- Top member of the surround that frames a wafer etcher's front in a cleanroom wall.
- Jambs: two upright stainless tubes, each 30 mm wide and 120 mm deep with 2 mm walls, 1100 mm apart inside and 1160 mm over all. Their tops are cut at 45°, rising from 1520 mm above the floor at the inner edge to 1550 mm at the outer.
- Front sheet: ends 1508 mm above the floor, below this part.
- Rear sheet: stands against the surround's back and reaches up to 1530 mm. This part must cover its upper edge from the front.
- Load: its own weight. It also keeps the jambs at their distance.
- Visible from the cleanroom and wiped often, so no open ends or ledges that hold dust.
- One for each machine, 60 a year.

Both jambs end in a 45° cut, so this member is a length of the same section with matching mitres: 1100 mm long below, 1160 mm above. The joints then close the tube's ends, and no open end is left to collect dust.

It is 120 x 30 x 2 mm rectangular tube in brushed 304, sawn to length and welded to the jambs. Stainless steel takes the wiping without paint. Sawing needs no tool of its own.

The 30 mm height fills the band from 1520 to 1550 mm, so its rear wall covers the top 10 mm of the rear sheet.

A hollow section is enough, since it carries only itself. It weighs 584 mm² x 1130 mm x 7.9 g/cm³ = 5.2 kg, where a solid bar would weigh 32 kg. Between the jambs it sags 5 x 51 x 1100³ / (384 x 200 000 x 100 000) = 0.04 mm, which cannot be seen.

The part in build123d (millimetres):

```python
"""Head. z = 0 is its underside, 1520 mm above the floor; y = 0 is the middle of its depth."""

from build123d import *

FRAME_FRONT = 120
FRONT_X = 580
TRIM = 30
INNER_X = FRONT_X - TRIM
CUT = Mode.SUBTRACT
AXES = {"X": Vector(1, 0, 0), "Y": Vector(0, 1, 0), "Z": Vector(0, 0, 1)}


def across(axis, level):
    return {"X": Plane.YZ.offset(level), "Y": Plane.XZ.offset(-level), "Z": Plane.XY.offset(level)}[axis]


def outline(corners):
    """A sketch through corners (u, v) or (u, v, radius)."""
    with BuildSketch() as sketch:
        Polygon(*[c[:2] for c in corners], align=None)
        for radius in sorted({c[2] for c in corners if len(c) > 2 and c[2]}):
            spots = [Vector(c[:2]) for c in corners if c[2:] == (radius,)]
            fillet([v for v in sketch.vertices() if any((Vector(v) - s).length < 1e-4 for s in spots)], radius)
    return sketch.sketch


def prism(axis, shape, start, end, mode=Mode.ADD):
    sketch = outline(shape) if isinstance(shape, list) else shape
    extrude(across(axis, start) * sketch, amount=end - start, dir=AXES[axis], mode=mode)


def block(x0, x1, y0, y1, z0, z1, mode=Mode.ADD):
    with Locations(((x0 + x1) / 2, (y0 + y1) / 2, (z0 + z1) / 2)):
        Box(abs(x1 - x0), abs(y1 - y0), abs(z1 - z0), mode=mode)


with BuildPart() as part:
    prism("Y", [(-INNER_X, 0), (INNER_X, 0), (FRONT_X, TRIM), (-FRONT_X, TRIM)], -FRAME_FRONT / 2, FRAME_FRONT / 2)
    block(-FRONT_X, FRONT_X, 2 - FRAME_FRONT / 2, FRAME_FRONT / 2 - 2, 2, TRIM - 2, CUT)

result = part.part
```
